- Lies under the screw heads that hold a strain wave reducer's thin cup to a robot's tool flange.
- Cup floor: 3 mm thick, flat to 23 mm across, 11 mm bore. Beyond the flat it steps back 1.5 mm to a thin diaphragm, which flexes and must not be touched. The inside of the cup is about 34 mm wide.
- Six M3 screws on a 17 mm circle, heads 5.5 mm across.
- Two 3 mm dowel pins on an 18 mm circle, midway between screws, end flush with the floor and must not creep out.
- The joint passes 18 N m at peak, in both directions.
- In grease, inside the closed wrist.
- 1,000 a year.

Six separate washers would be loose inside a deep cup and, at 7 mm across, would lap the chamfered rims of the pins by only about 0.4 mm. One ring does both jobs and goes in with a single hand movement.

It is 24 mm across with a 9 mm bore. The screw heads reach from 11.5 to 22.5 mm, so each lies fully on the ring, and the pins, which end at 21 mm, are covered. The clamp load spreads over about 250 mm² of the cup floor. The ring's edge overhangs the flat by 0.5 mm all round and stays 1.5 mm clear of the diaphragm.

At 1.5 mm the ring takes little of the screws' length. Its six holes are 3.4 mm, so they also centre it.

The shape is flat and no edge guides anything, so it is laser-cut from S235 sheet and deburred: a burr under the ring would lift it off the floor. Zinc plating keeps it from rusting before it is greased.

CAD program (CadQuery, mm):

```python
"""Flexspline washer."""

import cadquery as cq

CLEAR = {3: 3.4, 4: 4.5, 5: 5.5, 6: 6.6, 8: 9, 10: 11}
BOSS_CIRCLE = 17
WASHER_OUTER, WASHER_BORE, WASHER_SHEET = 24, 9, 1.5

result = (
    cq.Workplane("XY")
    .circle(WASHER_OUTER / 2)
    .circle(WASHER_BORE / 2)
    .polarArray(BOSS_CIRCLE / 2, 0, 360, 6)
    .circle(CLEAR[3] / 2)
    .extrude(WASHER_SHEET)
)
```
